- Job: carries a swivelling head on a fixed, hardened 25 mm column, and ends the upward travel of a carriage below.
- Datum: top face of a snap ring on the column, 27 mm outside and 1.2 mm thick, in a groove 24 mm in diameter. The ring must not open out of its groove.
- Above: a 25 x 37 x 7 bearing, underside at +14 mm. Its inner ring is 28.8 mm outside and stands still. The outer ring, from 29.4 mm, turns, as does a 40 mm tube ending at the same height.
- Below: a rubber ring round the column, 37 mm outside, top at -2 mm.
- Around: a turning cover of 20 mm inner radius, open at the rear for keys.
- Load: 185 N down, always; upward blows from 13.6 kg at 0.5 m/s.
- Indoors, oil mist. 300 a year.

The weight goes straight down: inner ring, collar, snap ring. On the snap ring the collar bears between 25.05 and 27 mm, about 80 mm², so 185 N gives 2.3 MPa.

Its underside has a recess 27.2 mm wide and 2 mm deep. The snap ring sits inside and can grow by only 0.2 mm, while it would need 1 mm to leave its groove. The recess also brings the underside down to the rubber ring.

On top, a step 28.5 mm across and 2 mm high touches the inner ring only. The 38 mm body stays 2 mm below the turning parts and 1 mm inside the cover. Overall height is 14 + 2 = 16 mm.

Two M6 set screws, 30° either side of the rear, take the upward blows and can be reached through the cover's open back. Their grip on the hardened column is to be tested. The wall is 6.5 mm, so 6 mm screws don't stand out.

It is turned from free-cutting steel, with bore and bearing face in one chucking so that they run true, then zinc-plated.

The model, in build123d:

```python
"""Support collar. Stands on the snap ring; its set screws only take the upward blows from the rubber ring below.

z = 0 is the collar's underside, 2 mm below the snap ring's top face; the rear is at -X.
"""

from build123d import *

LEAD_IN = 0.5
COLLAR_PLAY = 0.05
COLUMN_D = 25
ABUTMENT_D = 28.5
SUPPORT_D, SUPPORT_H, SUPPORT_STEP, SUPPORT_THREAD = 38, 16, 2, 6
SUPPORT_SCREW_Z = (SUPPORT_H - SUPPORT_STEP) / 2
SUPPORT_SCREW_ANGLES = (150, 210)
SNAP_RECESS_D, SNAP_RECESS_DEPTH = 27.2, 2
UP = (Align.CENTER, Align.CENTER, Align.MIN)


def rims(part, radius, axis=Axis.Z):
    """The circular edges of one radius, in order along an axis."""
    return part.edges().filter_by(GeomType.CIRCLE).filter_by(lambda e: abs(e.radius - radius) < 1e-4).sort_by(axis)


def radial(angle, radius, z):
    """A place on a round piece's outside, its z pointing outward."""
    return Rot(0, 0, angle) * Pos(radius, 0, z) * Rot(0, 90, 0)


with BuildPart() as collar:
    Cylinder(SUPPORT_D / 2, SUPPORT_H - SUPPORT_STEP, align=UP)
    Cylinder(ABUTMENT_D / 2, SUPPORT_H, align=UP)  # bears on the inner ring only
    Hole((COLUMN_D + COLLAR_PLAY) / 2)
    Cylinder(SNAP_RECESS_D / 2, SNAP_RECESS_DEPTH, align=UP, mode=Mode.SUBTRACT)
    chamfer(rims(collar, SUPPORT_D / 2) + rims(collar, SNAP_RECESS_D / 2)[:1], LEAD_IN)
    for angle in SUPPORT_SCREW_ANGLES:
        with Locations(radial(angle, SUPPORT_D / 2, SUPPORT_SCREW_Z)):
            Hole(SUPPORT_THREAD / 2, SUPPORT_D / 2)

result = collar.part
```
